Two heated aluminium wells in a histology bench station keep cassettes warm. Each needs a cover that cuts its heat loss.

- Datum: middle of the well at its rim's underside; x along the trough, y across it, z up. Sizes in mm.
- The trough is 242 wide outside, with 6.5 corner radii. Its end walls stand at x = ±82.5; one carries an earth stud.
- A heater with its backing plate, 140 x 170, hangs under the floor, down to z = -62.5.
- Keep clear: four nuts, 10 in diameter and 4.6 high, at x = ±60, y = ±55, on M4 studs that reach down to z = -71.5; and a window of 76 x 30 round (0, -8), with sensor, cut-out and leads.
- Room: out to y = ±138, and down to wires at z = -70.
- The well runs at 65 °C, at most 99 °C; the heater's skin reaches 115 °C.
- 600 a year.

The cover has to stand 115 °C and follow a folded trough, so it is soft silicone sponge, good to 200 °C. It is die cut flat, bent twice by hand and bonded on.

It wraps the floor and the two folded walls, 0.165 x (0.242 + 2 x 0.0565) = 0.059 m². Bare, at 8 W/m²K and 40 K above the air, that area loses about 19 W. With 6 mm of sponge at 0.07 W/mK it loses about 11 W, an estimate to be tested.

The end walls stay bare and lose about 9 W, against 5 W under sponge. That keeps the jacket to one piece and leaves the earth stud free.

The sponge's floor lies against the backing plate. Holes of 12 leave 1 all round each nut, and the 6 thickness buries the 4.6 high nuts; the studs' ends stand 3 out of the sponge. The 76 x 30 window lets the sensor and cut-out be reached with the jacket in place. The walls start 6 below the rim.

The part in CadQuery (millimetres):

```python
"""Well jacket."""

import cadquery as cq

T = 1.5
FOAM_T = 6
PAN_R = 5
WELL_W = 165
WELL_D = 239
WELL_H = 58
DRAIN_Y = -8
WELL_PAD = ((140, 170), (120, 110, 2, 2), (0, DRAIN_Y))
PAD_T = 1.5
WINDOW = (76, 30)


def trough(length, span, depth, t=T, r=PAN_R):
    """Floor and two walls, by their inside sizes, hanging from z = 0."""
    outside = (
        cq.Workplane("XY")
        .rect(length, span + 2 * t)
        .extrude(-(depth + t))
        .edges("|X and <Z")
        .fillet(r + t)
    )
    inside = (
        cq.Workplane("XY")
        .rect(length, span)
        .extrude(-depth)
        .edges("|X and <Z")
        .fillet(r)
    )
    return outside.cut(inside)


length = WELL_W
span = WELL_D
depth = WELL_H

_, studs, window = WELL_PAD

window_cut = (
    cq.Workplane("XY")
    .center(*window)
    .rect(*WINDOW)
    .extrude(-2 * depth)
    .edges("|Z")
    .fillet(2)
)
stud_holes = cq.Workplane("XY").rarray(*studs).circle(6).extrude(-2 * depth)

result = (
    trough(length, span + 2 * T, depth + 2 * T + PAD_T - 6, t=FOAM_T, r=PAN_R + T)
    .translate((0, 0, -6))
    .cut(window_cut)
    .cut(stud_holes)
)
```
